A rover's bogie rocks ±25° on a fixed 12 mm shaft, and this part is the journal for its inner bush as well as a spacer in the clamped stack. Measured outward from the chassis stop plate (aluminium, 12.6 mm hole), the bronze bush's 25 mm flange begins at 41.3 mm and the bush ends at 49.3 mm; its bore is 16 mm before it is pressed in. At 57.15 mm the next clamped sleeve begins, 15 mm outside with a 12.2 mm bore and 0.2 mm chamfers, and a bearing's inner ring sits on it, flush with its end. The shaft's nuts are tightened to 20 Nm, the bush carries about 460 N when the rover drops off a kerb, and the moving arms leave a 36 mm diameter free. It works outdoors in dry dust; eight are needed a year.

The sleeve has to pass the full clamp and still be a running surface. At 20 Nm an M12 nut pulls about 20 / (0.2 × 0.012) = 8.3 kN.

I turn it from 303 stainless, which cuts well and does not rust under the bush. The bore is 12.2 mm and the length 57.15 mm.

- **Journal:** 15.9 mm, which leaves 0.1 mm of clearance before the bush is pressed in. The wall's 82 mm² carries the clamp at 102 MPa. Where it meets the narrower end of the next sleeve, 43 mm² are left, which makes 193 MPa; 303 still holds that. The bush sees 460 / (15.9 × 8) = 3.6 MPa.
- **Collar:** 22 mm across and 4 mm long. It ends at 41.0 mm, so the bush's flange has 0.3 mm of end float.
- **Foot:** 17 mm across. Inside its chamfers it puts 92 mm² on the aluminium plate, about 90 MPa. Carrying the journal's diameter through would leave only 64 mm².

Both ends have 0.2 mm chamfers, kept small to save that bearing area.

The part in build123d (millimetres):

```python
"""Inner sleeve."""

from build123d import *

TUBE = 25.4
HALF = TUBE / 2
CLEAR = {3: 3.4, 4: 4.5, 5: 5.3, 6: 6.6, 8: 8.4, 10: 10.2, 12: 12.2}  # hole for each bolt
LEAD_IN = 0.4
BEAM_OUT = 303
PLATE_T = 8
BEAM_FACE = BEAM_OUT + HALF
GUSSET_T, GUSSET_IN, GUSSET_OUT = 3, 367, 461  # the inboard face of each gusset
BUSH_BORE, BUSH_D, BUSH_LONG, BUSH_FLANGE_D, BUSH_FLANGE = 16, 20, 6, 25, 2
RUN, FLOAT, PRESS = 0.1, 0.3, 0.06  # running clearance before a bush is pressed in, end float, interference
COLLAR_D, COLLAR_T = 22, 4
IDLER_COLLAR_D, IDLER_COLLAR_T, SLEEVE_LEAD = 18, 3, 0.2
CHAIN_OUT = 381.5
TOOTH_WIDE = 4.3
TEETH_OUT = CHAIN_OUT - TOOTH_WIDE / 2
WHEEL_BEARING, IDLER_BEARING = (10, 26, 8, 15.1), (15, 28, 7, 19.2)  # 6000 and 6902: bore, outside, width, inner ring
HUB_SEAT = WHEEL_BEARING[1] - 0.01
IDLER_LIP = 1.5
IDLER_OUT = TEETH_OUT + IDLER_LIP  # inboard face of the idler's bearing
FACE_T = 1.5
FACE_OUT = 424
TREAD_WIDE = 25
HUB_D = 52
HUB_PILOT = 32
HUB_BORE = 22
HUB_NOSE = 3.5
RIM_OUT = FACE_OUT - FACE_T - TREAD_WIDE
HUB_TAIL = RIM_OUT - TEETH_OUT
HUB_LONG = HUB_TAIL + TREAD_WIDE + HUB_NOSE
AXLE_SPACERS = {"inner": TEETH_OUT - GUSSET_IN, "middle": HUB_LONG - 2 * WHEEL_BEARING[2], "outer": GUSSET_OUT - TUBE - TEETH_OUT - HUB_LONG}
LATCH_SHAFT = 6
CAM_D = 21.5
CAM_LONG = 21
BOSS_D = 32
BOSS_LONG = 13
BOSS_FLOOR = 3


def turned(points):
    """Revolves a half section, given as (radius, z), into the part being built."""
    with BuildSketch(Plane.XZ) as section:
        with BuildLine():
            Polyline(*points, close=True)
        make_face()
    revolve(section.sketch, Axis.Z)


def bored(outside, inside):
    """A turned piece from its outside and its bore, both listed as (diameter, z) with z rising."""
    with BuildPart() as part:
        turned([(d / 2, z) for d, z in [*outside, *reversed(inside)]])
    return part.part


def stepped(*steps, lead=LEAD_IN):
    """Diameters, each with its length, from z = 0; both ends get a lead-in (a negative one in a bore)."""
    points, z = [], 0
    for d, long in steps:
        points += [(d, z), (d, z + long)]
        z += long
    first, last = steps[0][0], steps[-1][0]
    return [(first - 2 * lead, 0), (first, abs(lead)), *points[1:-1], (last, z - abs(lead)), (last - 2 * lead, z)]


INNER_SLEEVE_OUT = BEAM_FACE + PLATE_T
INNER_COLLAR = GUSSET_IN - BUSH_FLANGE - FLOAT - INNER_SLEEVE_OUT
WASHER_OUT = GUSSET_OUT + GUSSET_T + BUSH_FLANGE + FLOAT
SLEEVE_BORE, OUTER_SLEEVE_LONG = CLEAR[12], WASHER_OUT - IDLER_OUT
SECTIONS = {  # outside, bore
    "hub": (stepped((HUB_PILOT - 0.03, HUB_TAIL), (HUB_D, TREAD_WIDE), (HUB_PILOT - 0.03, HUB_NOSE)),
            stepped((HUB_SEAT, WHEEL_BEARING[2]), (HUB_BORE, AXLE_SPACERS["middle"]), (HUB_SEAT, WHEEL_BEARING[2]), lead=-LEAD_IN)),
    "bush": (stepped((BUSH_FLANGE_D, BUSH_FLANGE), (BUSH_D + PRESS, BUSH_LONG)), stepped((BUSH_BORE, BUSH_FLANGE + BUSH_LONG), lead=-LEAD_IN)),
    "inner_sleeve": (stepped((BUSH_BORE + 1, INNER_COLLAR - COLLAR_T), (COLLAR_D, COLLAR_T), (BUSH_BORE - RUN, IDLER_OUT - INNER_SLEEVE_OUT - INNER_COLLAR), lead=SLEEVE_LEAD),
                     stepped((SLEEVE_BORE, IDLER_OUT - INNER_SLEEVE_OUT), lead=-SLEEVE_LEAD)),
    "outer_sleeve": (stepped((IDLER_BEARING[0] + 0.01, IDLER_BEARING[2]), (IDLER_COLLAR_D, IDLER_COLLAR_T), (BUSH_BORE - RUN, OUTER_SLEEVE_LONG - IDLER_BEARING[2] - IDLER_COLLAR_T), lead=SLEEVE_LEAD),
                     stepped((SLEEVE_BORE, OUTER_SLEEVE_LONG), lead=-SLEEVE_LEAD)),  # its spigot carries the idler's bearing
    "deck_boss": (stepped((BOSS_D, BOSS_LONG), lead=1), stepped((CLEAR[5], BOSS_FLOOR), (13, BOSS_LONG - BOSS_FLOOR), lead=-LEAD_IN)),
    "latch_cam": (stepped((CAM_D, CAM_LONG)), stepped((LATCH_SHAFT + 0.1, CAM_LONG), lead=-LEAD_IN)),
}

result = bored(*SECTIONS['inner_sleeve'])
```
